This is the housing of a small stopcock: a cartridge plugs in on top, a port takes it below, and a plug turns across the flow. Twelve go into each vacuum manifold, 6,000 a year.

Datum: where the vertical flow axis crosses the plug's axis; "ahead" is toward the lever.
- Cartridge and port: Luer slip, ISO 80369-7. The port's mouth is 4.29 mm and takes 6 mm.
- Plug: 6.09 mm at the datum, ±0.04, growing 0.02 per mm ahead, with its sealing band 1.8 either way. Ahead of that it must run free, up to a hub face at 8.5. Behind 2.3 it is 5.50 shrinking to 5.42, and a snap bead of 5.82 starts at 6.7.
- Its lug is a quarter circle, 9.2 across, from 6.7 to 8.5 ahead. It must turn 90 degrees, from the upper left quarter to the upper right.

A finger pushes the upright lever sideways with 7.8 N, 11.6 above the datum. Flow path 1.5 mm or more. Methanol, acetonitrile, hexane.

Two Luer tapers and a gauged barrel, thousands of times over, call for injection moulding. Natural medical PP bears the solvents and lets the liquid show through.

The barrel is 9.6 mm across and 13 long. Its bore only grows toward the lever: about 5.5 at the tail, 6.00 at the datum, 6.2 to 6.3 ahead. So one pin forms it all and draws out one way. The plug is 0.09 mm tight on its band and nominally free elsewhere, and its bead catches behind the narrow tail. Held to 0.04 either way, the barrel leaves every pair tight.

A half-ring collar 2 mm high leaves 180 degrees open. The plug's lug fills 90 of them, which gives the quarter turn.

The flow bores start at 2 mm and widen outward. The spout reaches 24 mm down, and it is the weak place: a single finger bends it to 7.8 x 29.6/7.25 mm³ = 31.8 MPa at the port's mouth, about where PP yields, so the user steadies the body.

CAD program (FreeCAD, mm):

```python
"""Stopcock body."""

import math

import FreeCAD as App
import Part
from FreeCAD import Vector

EDGE = 0.5
DRAFT = 1
LUER_TAPER = 0.06
LUER_TIP = 3.97
LUER_MOUTH = 4.29
LUER_L = 8.5
LUER_ROOT, LUER_FLOOR = LUER_TIP + LUER_TAPER * LUER_L, LUER_MOUTH - LUER_TAPER * LUER_L
WAY_D, WAY_MOUTH = 2, 2.5  # the sample's bore
BARREL_D, BARREL_L, BARREL_R = 9.6, 13, 1
INLET_D, INLET_H, FLANGE_D, FLANGE_T = 5.8, 16, 7.8, 1
SPOUT_L = 24
PLUG_D, PLUG_TAPER = 6, 0.02
BAND_W, PLUG_TIGHT = 3.6, 0.09  # the plug goes in with a film of silicone oil; it seals and stays set on a band round its cross hole
PLUG_PLAY, TAIL_STEP = 0.05, 0.4  # it is free on both sides of the band, and its bead passes there without touching
LUG_D = 9.2
LUG_H = 2
HUB_Y = BARREL_L / 2 + LUG_H


def revolved(outline):
    """A round feature about z, from an outline of (diameter, z) points."""
    points = [Vector(0, 0, outline[0][1])]
    points += [Vector(d / 2, 0, z) for d, z in outline]
    points += [Vector(0, 0, outline[-1][1]), points[0]]
    return Part.Face(Part.makePolygon(points)).revolve(Vector(0, 0, 0), Vector(0, 0, 1), 360)


def cone(y, more=0):
    """An outline point of the cone that barrel and plug share, y toward the lever from its middle."""
    return PLUG_D + PLUG_TAPER * y + more, y


INLET_CORE = [(WAY_D, 0), (WAY_MOUTH, INLET_H - LUER_L - EDGE), (LUER_FLOOR, INLET_H - LUER_L), (LUER_MOUTH, INLET_H)]
SPOUT_CORE = [(WAY_D, 0), (WAY_MOUTH, -SPOUT_L)]
BAND_END = -BAND_W / 2 - EDGE
BARREL_CORE = [cone(-BARREL_L / 2, -TAIL_STEP), cone(BAND_END - 2, -TAIL_STEP), cone(BAND_END - EDGE), cone(BAND_W / 2),
               cone(-BAND_END, PLUG_TIGHT + PLUG_PLAY), cone(HUB_Y, PLUG_TIGHT + PLUG_PLAY)]

# the barrel lies along y, with the lever's end at -y
to_barrel = (Vector(0, 0, 0), Vector(1, 0, 0), 90)
end_d = BARREL_D - BARREL_L * math.tan(math.radians(DRAFT))
barrel = revolved([(end_d, -BARREL_L / 2), (BARREL_D, 0), (end_d, BARREL_L / 2)]).rotated(*to_barrel)
barrel = barrel.makeFillet(BARREL_R, [max(barrel.Edges, key=lambda e: e.CenterOfMass.y)])

# stop collar round the lower half
left, right = Vector(-LUG_D / 2, -BARREL_L / 2, 0), Vector(LUG_D / 2, -BARREL_L / 2, 0)
arc = Part.Arc(left, Vector(0, -BARREL_L / 2, -LUG_D / 2), right).toShape()
collar = Part.Face(Part.Wire([arc, Part.makeLine(right, left)])).extrude(Vector(0, -LUG_H, 0))

inlet = revolved([(INLET_D, 0), (INLET_D, INLET_H - FLANGE_T - 0.2), (FLANGE_D, INLET_H - FLANGE_T), (FLANGE_D, INLET_H)])
spout = revolved([(LUER_TIP, -SPOUT_L), (LUER_ROOT, LUER_L - SPOUT_L), (LUER_ROOT, 0)])

body = barrel.multiFuse([collar, inlet, spout]).removeSplitter()
for core in (revolved(INLET_CORE), revolved(SPOUT_CORE), revolved(BARREL_CORE).rotated(*to_barrel)):
    body = body.cut(core)

result = body.removeSplitter()
Part.show(result)
```
